A strain wave reducer needs its flexible gear, 2,000 a year, to carry 35 N m momentarily while it is bent oval twice per input turn without end. Depths run from its open mouth. A rigid gear of 202 teeth, module 0.175, surrounds the first 4 mm; the ratio is 100:1. Inside, a 34 mm ball bearing, 4 mm wide and centred at 2.3 mm, pushes the wall out by 0.125 mm. The output's bearing face lies at 13.5 mm, with a 10.99 mm centring nose up to 10 mm, six M3 screws on a 17 mm circle, and two 3.01 mm dowels that enter 3 mm, opposite each other on the same circle and each midway between two screws. Screw heads, 3 mm high, must stay deeper than 5 mm. The housing's bore is 36.5 mm.

The wall must bend easily and still carry torque, so this is a cup in tempered 42CrMo4 with a 0.2 mm tube: 35,000 / (2π x 17.1² x 0.2) = 95 MPa of shear. For 100:1 it has 200 teeth, two fewer than its mate. They are broached while the blank is thick. Then it is bored to 34 mm, thinned on a mandrel and peened against fatigue.

The floor lies at 9.5 mm, so the screw heads end at 6.5 mm. Outside the boss it is a diaphragm, 0.25 mm thick at the root and 0.15 mm on the 29 mm circle, where shear peaks at 177 MPa.

The boss is 23 mm across, just wider than the circle of 22.5 mm round the screw heads, and 4 mm thick. Its dowel holes are blind, 3.5 mm deep, which gives the pins 0.5 mm of room at the end.

CAD program (build123d, mm):

```python
"""Cup flexspline, drawn about Z with its mouth up at z = 2, so a depth from the mouth is 2 - z."""

import math
from collections import namedtuple
from build123d import *

EDGE = 0.3  # lead-in on bores, spigots and outer edges
BREAK = 0.2  # on small edges
NICK = 0.1  # on the ends of thin walls
Gear = namedtuple("Gear", "module teeth pitch_d wave flank_angle thinning")
CUP_GEAR = Gear(0.175, 200, 35, 0.125, 8.5, 0.0015)
MORE_TEETH = 2
ADDENDUM, SPLINE_ADDENDUM, DEDENDUM = 0.5, 0.45, 0.7
TIP_ARC, ROOT_ARC, ROOT_FILLET = 0.8, 1.6, 0.5
TOOTH_WIDTH = 4
FLEX_BORE = 34
FLEX_WALL = 0.2
FLEX_BEND = 0.8  # inner radius between boss and diaphragm
RIM_RUN_OUT = 1  # from the toothed rim down to the tube
CUP_FRONT = 2
FLOOR, FLOOR_BEND = -7.5, 0.5
BOSS_D, BOSS_BACK = 23, -11.5
FLOOR_ROOT, CUP_DIAPHRAGM, CUP_THIN_D = 0.25, 0.15, 29  # thickest at the boss, thinnest on this circle
FLOOR_HOLE_D = 11  # centres the flexspline on the output's nose
FLOOR_CIRCLE, FLOOR_SCREWS, FLOOR_SCREW_HOLE = 17, 6, 3.4
DOWELS = 2
DOWEL_HOLE, DOWEL_GRIP, DOWEL_ROOM = 3, 3, 0.5  # grip and room in the boss, where the hole is blind


def polar(radius, degrees):
    return radius * math.cos(math.radians(degrees)), radius * math.sin(math.radians(degrees))


def circle_of(diameter, count, start=0):
    return [polar(diameter / 2, start + 360 * k / count) for k in range(count)]


def between(count):
    """The start angle of a hole circle that has +X midway between two holes."""
    return 180 / count


FLOOR_SCREWS_AT = circle_of(FLOOR_CIRCLE, FLOOR_SCREWS)
DOWELS_AT = circle_of(FLOOR_CIRCLE, DOWELS, between(FLOOR_SCREWS))


def broken(corners):
    """Corners (r, z) with their edges broken: a third number chamfers a square corner, or rounds it if negative.
    Gives (point, centre), where centre is that of the arc that ends in the point, or None after a straight line."""
    path = []
    for before, (r, z, *size), after in zip(corners[-1:] + corners[:-1], corners, corners[1:] + corners[:1]):
        here = Vector(r, z)
        if size:
            start, end = (here + (Vector(*other[:2]) - here).normalized() * abs(size[0]) for other in (before, after))
            path += [(start, None), (end, start + end - here if size[0] < 0 else None)]
        else:
            path.append((here, None))
    return path


def half_section(corners, plane=Plane.XZ):
    """A sketch through the corners, to be revolved."""
    path = broken(corners)
    with BuildSketch() as section:
        with BuildLine():
            for (start, _), (end, centre) in zip(path[-1:] + path[:-1], path):
                if centre is None:
                    Line(start, end)
                else:
                    ThreePointArc(start, centre + (start + end - 2 * centre) / math.sqrt(2), end)
        make_face()
    return plane * section.sketch


def face_at(z, up=1):
    return Location((0, 0, z), (0, 0, 0) if up > 0 else (0, 180, 0))


def spots(places, z, up=1):
    return [Pos(x, y) * face_at(z, up) for x, y in places]


def tip_d(gear):
    return gear.pitch_d + 2 * ADDENDUM * gear.module


def tooth_count(gear, inner):
    return gear.teeth + MORE_TEETH * inner


def gap_flank(gear, inner, steps=2):
    """One side of a tooth gap, along root fillet, root arc and tip arc, as (radius, degrees from the gap's middle), in so many steps an arc.
    inner: of the circular spline, whose teeth point inward; else of the flexspline."""
    pitch_r, outward = gear.pitch_d / 2 + gear.module * inner, -1 if inner else 1
    half_gap = math.pi * pitch_r / tooth_count(gear, inner) / 2 + gear.thinning / 2 * inner
    on_pitch = Vector(polar(1, -gear.flank_angle))  # x across the gap, y toward the tips
    root_end = math.degrees(math.asin((ROOT_FILLET - DEDENDUM + ROOT_ARC * on_pitch.Y) / (ROOT_ARC - ROOT_FILLET)))
    tip_end = math.degrees(math.asin(on_pitch.Y - (SPLINE_ADDENDUM if inner else ADDENDUM) / TIP_ARC))
    fillet_centre = Vector(polar(ROOT_ARC - ROOT_FILLET, root_end)) - on_pitch * ROOT_ARC
    arcs = [(fillet_centre, ROOT_FILLET, -90, root_end), (-on_pitch * ROOT_ARC, ROOT_ARC, root_end, -gear.flank_angle),
            (on_pitch * TIP_ARC, -TIP_ARC, -gear.flank_angle, tip_end)]
    flank = [fillet_centre - Vector(0, ROOT_FILLET)]
    for centre, radius, start, end in arcs:
        flank += [centre + Vector(polar(radius, start + (end - start) * (k + 1) / steps)) for k in range(steps)]
    return [(pitch_r + outward * p.Y * gear.module, math.degrees((half_gap + p.X * gear.module) / pitch_r)) for p in flank]


def gap_start(gear, inner):
    """The flexspline has a tooth on +X, the circular spline a gap."""
    return 0 if inner else between(gear.teeth)


def tooth_gaps(gear, inner, mouth):
    """All gaps, straight from end to end, each open a little way past the tips."""
    flank = gap_flank(gear, inner)
    opening = (flank[-1][0] + (-1 if inner else 1) * gear.module, flank[-1][1])
    with BuildPart(mode=Mode.PRIVATE) as room:
        with BuildSketch(Plane.XY.offset(mouth)):
            with BuildLine():
                left, right = ([polar(r, side * angle) for r, angle in [*flank, opening]] for side in (1, -1))
                for points in (left, right):
                    for k in (0, 2, 4):
                        ThreePointArc(*points[k:k + 3])
                Polyline(left[-2], left[-1], right[-1], right[-2])
                Line(left[0], right[0])
            make_face()
        extrude(amount=TOOTH_WIDTH + RIM_RUN_OUT * (not inner), dir=(0, 0, -1))
    return [place * room.part for place in PolarLocations(0, tooth_count(gear, inner), gap_start(gear, inner)).local_locations]


def toothed_rim(gear, mouth):
    """Corners of a flexspline's outside, from the mouth down to the tube."""
    tip, end = tip_d(gear) / 2, mouth - TOOTH_WIDTH
    return [(tip, mouth, NICK), (tip, end), (FLEX_BORE / 2 + FLEX_WALL, end - RIM_RUN_OUT)]


def cup_diaphragm():
    """Corners of its back, from the tube in to the boss."""
    boss, root = BOSS_D / 2, FLOOR - FLOOR_ROOT
    tube, corner = FLEX_BORE / 2 + FLEX_WALL, FLOOR_BEND + FLEX_WALL
    return [(tube, FLOOR - FLEX_WALL, -corner), (tube - corner - NICK, FLOOR - FLEX_WALL), (CUP_THIN_D / 2, FLOOR - CUP_DIAPHRAGM),
            (boss + FLEX_BEND + NICK, root), (boss, root, -FLEX_BEND)]


bore = FLEX_BORE / 2
with BuildPart() as flexspline:
    revolve(half_section([
        (bore, CUP_FRONT, NICK), *toothed_rim(CUP_GEAR, CUP_FRONT), *cup_diaphragm(), (BOSS_D / 2, BOSS_BACK, EDGE),
        (FLOOR_HOLE_D / 2, BOSS_BACK, EDGE), (FLOOR_HOLE_D / 2, FLOOR, BREAK), (bore, FLOOR, -FLOOR_BEND)]), Axis.Z)
    with Locations(spots(FLOOR_SCREWS_AT, FLOOR)):
        Hole(FLOOR_SCREW_HOLE / 2)
    with Locations(spots(DOWELS_AT, BOSS_BACK, -1)):
        Hole(DOWEL_HOLE / 2, DOWEL_GRIP + DOWEL_ROOM)
    add(tooth_gaps(CUP_GEAR, False, CUP_FRONT), mode=Mode.SUBTRACT)

result = flexspline.part
```
